Design the outer frame that holds a dust-impact sensor in a satellite's solar panel. Two are needed a year.

The datum is the centre of the panel opening, on the outer skin. The sensor's nose, 89 x 91 mm, comes through from behind, and its delicate foil ends 5 mm above the skin. The sensor's flange stays behind the panel. Four M4 screws at x = ±54, y = ±30 pass through flange and panel from inside, and their tips stand 5 mm above the skin. They must find their hold in your part, and nothing may show through on the outside.

The sensor weighs 0.56 kg and sees 11 g at launch. Solar cells leave a clear square of 150 x 150 mm around the centre. People will handle the panel near the foil, so the frame should protect it and have no sharp outer edge.

At 11 g the sensor pulls with 0.56 x 9.81 x 11 = 60 N, only 15 N a screw. Thread depth and protection of the foil set the sizes.

The frame is 8 mm thick, so it stands 3 mm above the foil and takes a knock first. The M4 threads are 6.1 mm deep in holes drilled 7.2 mm. The screws use 5 mm of that, and 0.8 mm of metal closes each hole on the outside. This takes a flat floor: the point of a common 3.3 mm drill reaches 1 mm deeper and would break through. So each hole is drilled until the point is 7 mm deep, milled flat to 7.2 mm with a 3 mm end mill, and threaded with a bottoming tap.

The window is 90 x 92 mm, which leaves 0.5 mm around the nose. The outside is 128 x 132 mm, well inside the clear square, and gives a land 19 to 20 mm wide for the threads. Its corners have an 18 mm radius, and the upper outer edge is rounded to 4 mm for the hand.

It is milled from a 6061 block: underside, window and threads first, then the top. For two pieces, that beats any tool.

The model, in build123d:

```python
"""Sensor frame."""

from collections import namedtuple
from build123d import *

SENSOR_W, SENSOR_L, SENSOR_H, SENSOR_R, SENSOR_ROUND, WINDOW_W, WINDOW_L, WINDOW_R = 128, 132, 8, 18, 4, 90, 92, 2.5
SENSOR_FIX = [(x, y) for x in (-54, 54) for y in (-30, 30)]
Z = Vector(0, 0, 1)
PITCH = {2.5: 0.45, 3: 0.5, 4: 0.7, 5: 0.8, 6: 1, 10: 1}
Bore = namedtuple("Bore", "at along d depth thread thread_depth sink through reamed", defaults=[False])


def level(points, z):
    return [(x, y, z) for x, y in points]


def tapped(points, along, m, depth, drill=None):
    """Threads through a wall of that depth, or blind in a hole that is drilled deeper."""
    return [Bore(Vector(p), along, m - PITCH[m], drill or depth, m, depth, 0, drill is None) for p in points]


def cut(bores):
    """Takes the holes out of the part that is being built."""
    tools = []
    for b in bores:
        mouth = Plane(b.at, z_dir=b.along)
        if b.depth > b.thread_depth:
            tools.append(Solid.make_cylinder(b.d / 2, b.depth, mouth))
        if b.thread:
            tools.append(Solid.make_cylinder(b.thread / 2, b.thread_depth, mouth))
        if b.sink:
            tools.append(Solid.make_cone(b.sink / 2, b.d / 2, (b.sink - b.d) / 2, mouth))
    add(tools, mode=Mode.SUBTRACT)


def outline(u0, u1, v0, v1, holes=(), windows=(), corner=0, notches=()):
    """A rectangle less notches (u0, u1, v0, v1), windows (u, v, width, length, radius) and holes (u, v, diameter)."""
    with BuildSketch() as sketch:
        with Locations(((u0 + u1) / 2, (v0 + v1) / 2)):
            RectangleRounded(u1 - u0, v1 - v0, corner) if corner else Rectangle(u1 - u0, v1 - v0)
        for a, b, c, d in notches:
            with Locations(((a + b) / 2, (c + d) / 2)):
                Rectangle(b - a, d - c, mode=Mode.SUBTRACT)
        for u, v, w, l, r in windows:
            with Locations((u, v)):
                RectangleRounded(w, l, r, mode=Mode.SUBTRACT) if r else Rectangle(w, l, mode=Mode.SUBTRACT)
        for size in sorted({h[2] for h in holes}):
            with Locations([(u, v) for u, v, d in holes if d == size]):
                Circle(size / 2, mode=Mode.SUBTRACT)
    return sketch.sketch


def centred(w, l, **features):
    return outline(-w / 2, w / 2, -l / 2, l / 2, **features)


SENSOR_BORES = tapped(level(SENSOR_FIX, 0), Z, 4, 6.1, drill=7.2)

with BuildPart() as frame:
    extrude(centred(SENSOR_W, SENSOR_L, corner=SENSOR_R, windows=[(0, 0, WINDOW_W, WINDOW_L, WINDOW_R)]), amount=SENSOR_H)
    fillet(frame.faces().sort_by(Axis.Z)[-1].outer_wire().edges(), SENSOR_ROUND)
    cut(SENSOR_BORES)

result = frame.part
```
